Two nozzles blast dirt off workpieces with dry ice. What falls has to be caught and carried out by hand.

Datum: the deck, midway between the nozzles; x across, y to the rear (mm).

- The jets point down at x = ±425, y = 0, from 597 above the deck.
- The tray rests on a foam mat 25 thick.
- Free floor: y from -118 to 426, x from -860 to 860.
- It leaves sideways, along x, through a door more than 900 wide.
- Separate plates with hand grips close its two ends. They are 1.5 stainless steel, 500 wide and 102 high, with lower corners of radius 3.5 and the grips from 60 up, and the joints must be watertight.
- Contents: ice at -79 °C, grit and melt water; at least 20 litres.
- 5 a year.

Steel that stays tough at -79 °C and doesn't rust in melt water points to 304 stainless. I use 1.5 mm sheet, the same as the end plates, so that the two weld evenly.

The body is one sheet with its front and rear edges bent up 60 mm. It is 1,100 mm long, which carries it 125 mm past each jet and still fits the free floor with the end plates on. Its 500 mm depth matches those plates. Filled to the brim it holds about 32 litres, so 20 litres lie only 37 mm deep, 22 mm under the rim. Ice and grit stay in when it is carried, but melt water runs over as soon as one end is 44 mm higher than the other, so it must be bailed out before the tray is lifted.

The bends have a 2 mm inner radius, or 3.5 outside, and so follow the end plates' corners closely enough for a watertight weld. I leave the ends open, since the end plates close them. There are no holes: the tray only rests on its mat and lifts straight off.

CAD program (build123d, mm):

```python
"""Debris tray. The origin is the middle of its underside, 155 behind the brief's datum and 25 above the deck."""

import math
from collections import namedtuple
from build123d import *

X, Y, Z = Vector(1, 0, 0), Vector(0, 1, 0), Vector(0, 0, 1)
SIDES = (-1, 1)
PITCH = {3: 0.5, 4: 0.7, 5: 0.8, 6: 1, 8: 1.25, 10: 1.5, 12: 1.75, 16: 2, 40: 1.5}  # ISO 261, coarse; 40: cable glands
TAP_DRILL = {3: 2.5, 4: 3.3, 5: 4.2, 6: 5, 8: 6.8, 10: 8.5, 12: 10.2, 16: 14}
CLEAR = {3: 3.4, 4: 4.5, 5: 5.5, 6: 6.6, 8: 9, 10: 11}  # ISO 273, medium
DRILL_POINT = 118
LEAD_IN = 0.4
Cut = namedtuple("Cut", "kind at way d depth")


def drilled_depth(cut):
    return cut.depth + (3 * PITCH[cut.d] if cut.kind == "blind tap" else 1.5 * (cut.kind == "blind ream"))


def on(point, z=Z, x=None):
    """A place at a point, with its own z along z."""
    z = Vector(z)
    return Plane(Vector(point), x_dir=x or (Y if abs(z.normalized().X) > 0.9 else X), z_dir=z).location


def corners(x, y):
    return [(i * x, j * y) for i in SIDES for j in SIDES]


def turned(points):
    """The solid that an outline of (radius, z) sweeps about z."""
    return Solid.revolve(Face(Wire.make_polygon([(r, 0, z) for r, z in points])), 360, Axis.Z)


def block(xs, ys, zs):
    return Solid.make_box(*(abs(b - a) for a, b in (xs, ys, zs)), Plane((min(xs), min(ys), min(zs))))


def machine(features):
    """Takes holes and seats out of the part that is being built."""
    for kind in dict.fromkeys(c.kind for c in features):
        tools = []
        for c in (c for c in features if c.kind == kind):
            r = c.d / 2
            side = [(r, 0), (r, c.depth), (0, c.depth)]
            if "blind" in kind:
                core = TAP_DRILL[c.d] / 2 if kind == "blind tap" else r - 0.1 * (kind == "blind ream")
                side = side[:2] + [(core, c.depth), (core, drilled_depth(c))] * (core < r) + [(0,
                    drilled_depth(c) + core / math.tan(math.radians(DRILL_POINT / 2)))]
            if kind == "seat":
                side = [(r + LEAD_IN, 0), (r, LEAD_IN)] + side[1:]
            if kind == "sink":
                side = [(r, 0), (0, r)]
            tools.append(on(c.at, c.way) * turned([(0, 0)] + side))
        add(tools, mode=Mode.SUBTRACT)


def outline(circles, inset=0.0, z=0.0):
    """A closed line, anticlockwise round circles (x, y, radius) and along their tangents; a negative radius is a hollow bend."""
    rings = [(Vector(x, y, z), r - inset) for x, y, r in circles]
    normals = []
    for (a, ra), (b, rb) in zip(rings, rings[1:] + rings[:1]):
        turn = math.atan2(b.Y - a.Y, b.X - a.X) - math.acos((ra - rb) / (b - a).length)
        normals.append(turn)
    edges = []
    for k, (centre, r) in enumerate(rings):
        first, last = normals[k - 1], normals[k]
        sweep = (last - first) % math.tau if r > 0 else -((first - last) % math.tau)
        p, m, q = (centre + Vector(math.cos(t), math.sin(t)) * r for t in (first, first + sweep / 2, last))
        ahead, r_ahead = rings[(k + 1) % len(rings)]
        edges += [Edge.make_three_point_arc(p, m, q), Edge.make_line(q, ahead + Vector(math.cos(last), math.sin(last)) * r_ahead)]
    return Wire(edges)


def rounded_box(x0, x1, y0, y1, r):
    return [(x1 - r, y0 + r, r), (x1 - r, y1 - r, r), (x0 + r, y1 - r, r), (x0 + r, y0 + r, r)]


def slab(circles, z0, z1, inset=0.0):
    return Solid.extrude(Face(outline(circles, inset, z0)), Z * (z1 - z0))


Belt = namedtuple("Belt", "pitch width teeth first second")  # teeth of the belt, of the driven pulley and of the driving one
BELTS = {"J1": Belt(5, 9, 51, 32, 20), "J2": Belt(5, 9, 65, 25, 20), "J3": Belt(5, 9, 101, 30, 32),
         "J4": Belt(3, 6, 63, 34, 40), "J5": Belt(3, 6, 110, 28, 32), "J6": Belt(3, 6, 141, 30, 24), "Width": Belt(5, 9, 170, 20, 20)}


def pitch_radius(pitch, teeth):
    return teeth * pitch / math.tau


def belt_span(belt):
    """The distance between the pulleys' axes."""
    r1, r2 = pitch_radius(belt.pitch, belt.first), pitch_radius(belt.pitch, belt.second)
    free = belt.pitch * belt.teeth - math.pi * (r1 + r2)
    return (free + math.sqrt(free**2 - 8 * (r1 - r2) ** 2)) / 4


WIDTH = 1860
DEPTH = 1860
DECK = 840
BIG, MID, SMALL = 80, 40, 30  # profiles with 8 mm slots
FRONT_Y = MID / 2
INSIDE_POSTS = WIDTH / 2 - MID
RAIL_Z = 1125
REAR_RAIL_Z = 1495
BACKPLATE_RAIL_Z = DECK - 1.5 * MID
PANE = 3
PANEL = 1.5
DECK_SHEET = 3
DECK_TOP = DECK + DECK_SHEET
HOOD_WIDTH, HOOD_OUT, HOOD_IN, HOOD_LEGS, HOOD_BOLTS, HOOD_STAY_Y, HOOD_STAY = 397, 485, 35, (105, 220), 140, -420, (6, 80)  # stay: thickness, and from hole to hole
HOOD_Z, HOOD_Y = RAIL_Z - SMALL / 2, (HOOD_IN - HOOD_OUT) / 2
TRAY = (1100, 500, 60)
DRIP_ROOF, DRIP_ROOF_Z = (800, 190), 750  # over the switchgear; it drains at its ends, beyond the outermost unit
FAN_Z = 1200
INTAKE = (560, 460)
DEFLECTOR_BOLTS = corners(292, 242)
INFEED_X = -258
OUTFEED_X = 208
STAND_HALF = 185
STAND_MID = -535
STAND_Z = 840
GUARD_Z = 960
STAND_INSIDE = STAND_HALF - SMALL / 2
BELT_Z = 965
BELT_THICK = 1.5
ROLLER = (40, 312)
ROLLER_Z = BELT_Z - BELT_THICK - ROLLER[0] / 2
OUTFEED_HALF = 157
CHEEK = 8
SCREW_END = 10
SCREW_Z = 905
SCREWS_Y = (-305, -305 + belt_span(BELTS["Width"]))
WASHER = (6.4, 17, 3)
HOOD_STANDOFFS = (45, 20)  # from the outfeed's rails to the hood's long leg and to its stay
HOOD_X = {-1: INFEED_X + STAND_HALF + SMALL / 2 + PANE - HOOD_WIDTH / 2, 1: OUTFEED_X - OUTFEED_HALF - WASHER[2] - HOOD_STANDOFFS[0] - PANE + HOOD_WIDTH / 2}
HOOD_HELD_Z = {-1: GUARD_Z, 1: ROLLER_Z}
TROUGH_Z, TROUGH_Y, TROUGH_TOPS, TROUGH_BOLTS_Y = 855, (STAND_MID + SMALL / 2 + 2, -2), (990, 880), (-480, -60)


def sheet(w, h, r=3):
    return rounded_box(-w / 2, w / 2, -h / 2, h / 2, r)


def holes(points, d=CLEAR[6]):
    return [(x, y, d) for x, y in points]


DECK_BOLTS = [(x, y) for x in (120, 780) for y in (BIG - 20, DEPTH - BIG + 20)]
BRACKET_BOLT = 16
BRACKETS = {"Stand bracket": (STAND_HALF - OUTFEED_HALF, STAND_Z + SMALL / 2), "Deck bracket": (20, DECK_TOP)}  # from the outfeed's side to the screws; level
BACKPLATE_BOLTS = [(x, BACKPLATE_RAIL_Z) for x in (-360, -120, 120, 360)]
WALL_BOLTS = (-700, 0, 700)
WALL_HIGH, WALL_FOOT = REAR_RAIL_Z + MID / 2 - DECK_TOP, 34
Fold = namedtuple("Fold", "thick radius size flanges holes openings notches", defaults=((), ()))
TROUGH_MIDDLE, FAN_UP = Vector(HOOD_X[-1], sum(TROUGH_Y) / 2, TROUGH_Z), FAN_Z - DECK_TOP - WALL_HIGH / 2
TROUGH_BOLTS = [(INFEED_X + s * (STAND_INSIDE - CHEEK / 2), y) for s in SIDES for y in TROUGH_BOLTS_Y]
FOLDS = {
    **{name: Fold(PANE, 4, (HOOD_WIDTH, HOOD_OUT + HOOD_IN),
                  {180: (HOOD_LEGS[0], [(s * (HOOD_Y - HOOD_STAY_Y), HOOD_Z - HOOD_HELD_Z[s] - HOOD_STAY[1], CLEAR[6])]),
                   0: (HOOD_LEGS[1], [(s * (HOOD_STAY_Y - HOOD_Y), HOOD_Z - HOOD_HELD_Z[s], CLEAR[6])])},
                  holes([(k * HOOD_BOLTS, s * (FRONT_Y - HOOD_Y)) for k in SIDES])) for s, name in ((-1, "Left hood"), (1, "Right hood"))},
    "Splash wall": Fold(PANEL, 2, (2 * INSIDE_POSTS - 4, WALL_HIGH),
                        {270: (WALL_FOOT, holes([(s * x, DEPTH - MID - y) for s in SIDES for x, y in DECK_BOLTS[1::2]]))},
                        holes([(x, WALL_HIGH / 2 - MID / 2) for x in WALL_BOLTS])
                        + holes([(x, y + FAN_UP) for x, y in DEFLECTOR_BOLTS]), [[(x, y + FAN_UP, r) for x, y, r in sheet(*INTAKE, 10)]]),
    "Infeed trough": Fold(PANE, 4, (HOOD_WIDTH, TROUGH_Y[1] - TROUGH_Y[0]),
                          {180: (TROUGH_TOPS[0] - TROUGH_Z, [(TROUGH_MIDDLE.Y - HOOD_STAY_Y, GUARD_Z - TROUGH_Z, CLEAR[6])]), 0: (TROUGH_TOPS[1] - TROUGH_Z, [])},
                          holes([(x - TROUGH_MIDDLE.X, y - TROUGH_MIDDLE.Y) for x, y in TROUGH_BOLTS], 6),
                          notches=[(180, TROUGH_MIDDLE.Y - SCREWS_Y[0], SCREW_Z - TROUGH_Z, SCREW_END + 2)]),
    "Drip roof": Fold(1, 1, DRIP_ROOF, {270: (BACKPLATE_RAIL_Z + 12 - DRIP_ROOF_Z, [(x, BACKPLATE_RAIL_Z - DRIP_ROOF_Z, CLEAR[6]) for x, _ in BACKPLATE_BOLTS]),
                                        90: (15, [])}, []),
    "Debris tray": Fold(PANEL, 2, TRAY[:2], {a: (TRAY[2], []) for a in (90, 270)}, []),
    **{name: Fold(3, 3, (foot + 14, 60), {180: (ROLLER_Z + 12 - z, [(0, ROLLER_Z - z, CLEAR[6])])}, holes([(foot / 2 - 7, s * BRACKET_BOLT) for s in SIDES]))
       for name, (foot, z) in BRACKETS.items()},
}


def fold_layout(name):
    """For each flange: its direction, how far its outside lies from the middle, and its length."""
    f = FOLDS[name]
    return [(a, f.size[a % 180 > 0] / 2, f.size[a % 180 == 0]) for a in f.flanges]


def fold_base(name):
    """What stays flat: from and to in x, from and to in y."""
    f = FOLDS[name]
    reach = lambda a: f.size[a % 180 > 0] / 2 - (f.radius + f.thick) * (a in f.flanges)
    return (-reach(180), reach(0)), (-reach(270), reach(90))


name = "Debris tray"

f = FOLDS[name]
bend = f.radius + f.thick
with BuildPart() as part:
    add(block(*fold_base(name), (0, f.thick)))
    for a, out, length in fold_layout(name):
        high, drilled = f.flanges[a]
        edge = Plane.XZ.rotated((0, 0, a))
        with BuildSketch(edge):
            with Locations((out - bend, bend)):
                Circle(bend)
                Circle(f.radius, mode=Mode.SUBTRACT)
                Rectangle(bend, bend, align=(Align.MIN, Align.MAX), mode=Mode.INTERSECT)
            with Locations((out, bend)):
                Rectangle(f.thick, high - bend, align=(Align.MAX, Align.MIN))
        extrude(amount=length / 2, both=True)
        machine([Cut("drill", (Rot(0, 0, a) * Pos(out, u, v)).position, -edge.x_dir, d, f.thick) for u, v, d in drilled])
    machine([Cut("drill", Vector(x, y), Z, d, f.thick) for x, y, d in f.holes])
    for opening in f.openings:
        add(slab(opening, 0, f.thick), mode=Mode.SUBTRACT)
    for a, u, v, wide in f.notches:
        inside = Rot(0, 0, a) * Plane.YZ.offset(f.size[a % 180 > 0] / 2 - f.thick).location
        add(inside * slab([(u, v, wide / 2), (u, f.flanges[a][0], wide / 2)], 0, f.thick), mode=Mode.SUBTRACT)

result = part.part
```
